A sample rack holds 60 tubes of 16 mm in 5 x 12 places at 19.5 mm pitch. Design the grid that keeps the tubes upright near the rack's top. Datum: the rack's centre, at the underside of its foot.

The polypropylene frame offers ledges at height 65, 2 mm to each side of its uprights, which continue to height 68. Two end uprights are 58.7 wide and fill y = ±120.25 to ±122.35. Eight side uprights are 8.7 long, at y = ±36 and ±108, and fill x = ±49.25 to ±51.35. Racks stand side by side at 105 pitch. The grid must become one with the frame, with no gap that holds spilled acid.

Tubes go in and out by hand, and lean on the grid with a few newtons. Dilute nitric acid drips on it. We need 1200 a year.

Acid and 1200 pieces a year point to moulded polypropylene. It also welds to a polypropylene frame, which closes the joint.

The grid is a flat plate 3 thick, so it ends flush with the uprights at height 68. Its outline, 102.7 x 244.7, follows their outer faces. Notches open to the edge let it drop over them onto the ledges. With exactly the uprights' size the grid would jam as soon as either moulding is a tenth off, so each notch is 0.3 mm larger on every face that meets an upright. The grid still rests on 1.7 mm of each ledge. A hot tool closes the gap: it presses a seam 3 mm wide and 0.1 mm deep round each upright at the top, and along the rest of the joint on the rack's outside. That melt fills the gap about 1 mm deep. What is left of it opens only under the grid, and dilute acid, which doesn't wet polypropylene, doesn't creep up into it.

The places are 17 mm squares with corners of 4 mm radius. A 16 mm tube touches flats only and has 0.5 mm of play each way, while drips run off through the corners. At 19.5 pitch this leaves ribs of 2.5 mm, close to the plate's thickness, so that it cools evenly. The thinnest spot, 1.4 mm, lies between the outer places and the side notches. All openings run straight through, so the tool needs no slides. Without draft the plate would shrink fast onto 60 cores, so places, notches and outline have 0.5 degrees. One half of the tool forms them all, and the plate leaves it top first: the places measure 17 mm at the top and 17.05 mm at the underside, while the outline is widest at the top.

The part in CadQuery (millimetres):

```python
"""Rack top grid. Its underside lies on z = 0, which is height 65 in the rack."""

import math
import cadquery as cq

RACK_W = 104
RACK_L = 246
RACK_H = 68
GRID_T = 3
GRID_PLAY, GRID_DRAFT = 0.3, 0.5  # play on each face that meets an upright, closed by the weld; draft in degrees
RACK_PITCH, RACK_PLACES, RACK_HOLE = 19.5, (5, 12), 17
RACK_POSTS = (-108, -36, 36, 108)


def pad(width, height, radius):
    return cq.Sketch().rect(width, height).vertices().fillet(radius)


def rack_uprights(step, notch):
    """Notches for the end panels and side posts. They narrow by a step under each grid."""
    ends = (
        cq.Workplane("XY")
        .pushPoints([(0, k * (RACK_L / 2 - 1.7)) for k in (-1, 1)])
        .rect(68 - 4 * step - 2 * notch, 3.4 - 2 * notch)
        .extrude(GRID_T, taper=GRID_DRAFT)
    )
    posts = (
        cq.Workplane("XY")
        .pushPoints([(k * (RACK_W / 2 - 1.7), y) for k in (-1, 1) for y in RACK_POSTS])
        .rect(3.4 - 2 * notch, 18 - 4 * step - 2 * notch)
        .extrude(GRID_T, taper=GRID_DRAFT)
    )
    return ends, posts


step = 2
height = RACK_H - GRID_T

thinner = (height - GRID_T) * math.tan(math.radians(0.6))
lean = GRID_T * math.tan(math.radians(GRID_DRAFT))  # of each wall, over the plate's thickness
notch = thinner - GRID_PLAY - lean  # this also takes the notches out past the plate's edge

plate = (
    cq.Workplane(cq.Plane((0, 0, GRID_T), (1, 0, 0), (0, 0, -1)))
    .placeSketch(pad(RACK_W - 2 * thinner, RACK_L - 2 * thinner, 5))
    .extrude(GRID_T, taper=GRID_DRAFT)  # widest at the top
)

hole = (
    cq.Workplane("XY")
    .placeSketch(pad(RACK_HOLE + 2 * lean, RACK_HOLE + 2 * lean, 4))
    .extrude(GRID_T, taper=GRID_DRAFT)  # narrowest at the top
    .val()
)
holes = cq.Workplane("XY").rarray(RACK_PITCH, RACK_PITCH, *RACK_PLACES).eachpoint(lambda place: hole.moved(place))

ends, posts = rack_uprights(step, notch)
result = plate.cut(holes).cut(ends).cut(posts)
```
